This is the lower cover of the joint between two foam wing panels on a drone. It stays on the outer panel; the inner panel's flat underside slides along it whenever the wing is rigged. One design has to serve the left and the right wing.

Datum: the joint line, and y forward from the leading edge. Two posts with M3 threads end flush with the underside, on the joint line at y −51 and y −183 mm. They tie this part to a plate on top of the wing that covers y −42 to −223 mm and 25 mm to each side of the joint, and the two should match in plan.

It keeps both undersides level and takes scrapes from stubble in belly landings. Lift goes through a tube elsewhere. Expect sun, water and some hundreds of riggings. 2,000 a year; it should stand out from the wing as little as possible.

Both undersides are flat, so the sole is a flat strip of 50 x 181 mm, like the plate above. ASA stands sun and scraping, and an injection mould gives the shaped edges in one step at 2,000 a year.

It is 1.8 mm thick. Two 3.4 mm holes on the joint line, at y −51 and −183, take M3 screws into the posts, so that sole and upper plate hold the panels between them.

The edge that meets the inner panel would catch on the foam at each rigging. Its upper side is therefore relieved by 0.6 mm over the last 3 mm, which leaves 1.2 mm at the edge. On the other wing the opposite edge leads. With the same relief on both edges and the holes on the middle line, one moulding fits left and right.

The outer edges lean by 3 degrees, which releases the part from the mould, and the corners have a radius of 4 mm.

The part in build123d (millimetres):

```python
"""Joint sole. The lower joint plate; the joint lies at x = 0."""

from build123d import *

DRAFT = 1
M3_CLEAR = 3.4
SKIN = 1.8
ROOT_CHORD = 288
JOINT_W = 50
JOINT_PLATE_Y = (-223, -42)
JOINT_POSTS = [(-51, 30), (-183, 25)]
JOINT_LEAD_IN = (3, 0.6)  # length and rise, on the edges of plate and sole


def pad(plane, at, size, amount, corner=3, taper=DRAFT, mode=Mode.ADD):
    """A drafted rectangle with round corners, raised from a plane of the piece being built."""
    with BuildSketch(plane) as outline:
        with Locations(at):
            RectangleRounded(*size[:2], corner) if corner else Rectangle(*size[:2])
    extrude(outline.sketch, amount, taper=taper, mode=mode)


def boss(plane, places, d, amount, taper=0, mode=Mode.ADD):
    with BuildSketch(plane) as circles:
        with Locations(*places):
            Circle(d / 2)
    extrude(circles.sketch, amount, taper=taper, mode=mode)


def bore(plane, places, d, amount, taper=0):
    boss(plane, places, d, amount, taper, Mode.SUBTRACT)


with BuildPart() as plate:
    pad(Plane.XY, (0, sum(JOINT_PLATE_Y) / 2), (JOINT_W, JOINT_PLATE_Y[1] - JOINT_PLATE_Y[0]), -SKIN, 4, 3)
    bore(Plane.XY, [(0, y) for y, _ in JOINT_POSTS], M3_CLEAR, -SKIN)
    with BuildSketch(Plane.XZ):
        Polygon((JOINT_W / 2 - JOINT_LEAD_IN[0], 0), (JOINT_W / 2, -JOINT_LEAD_IN[1]), (JOINT_W / 2, 0), align=None)
        mirror(about=Plane.YZ)
    extrude(amount=ROOT_CHORD, dir=(0, -1, 0), mode=Mode.SUBTRACT)

result = plate.part
```
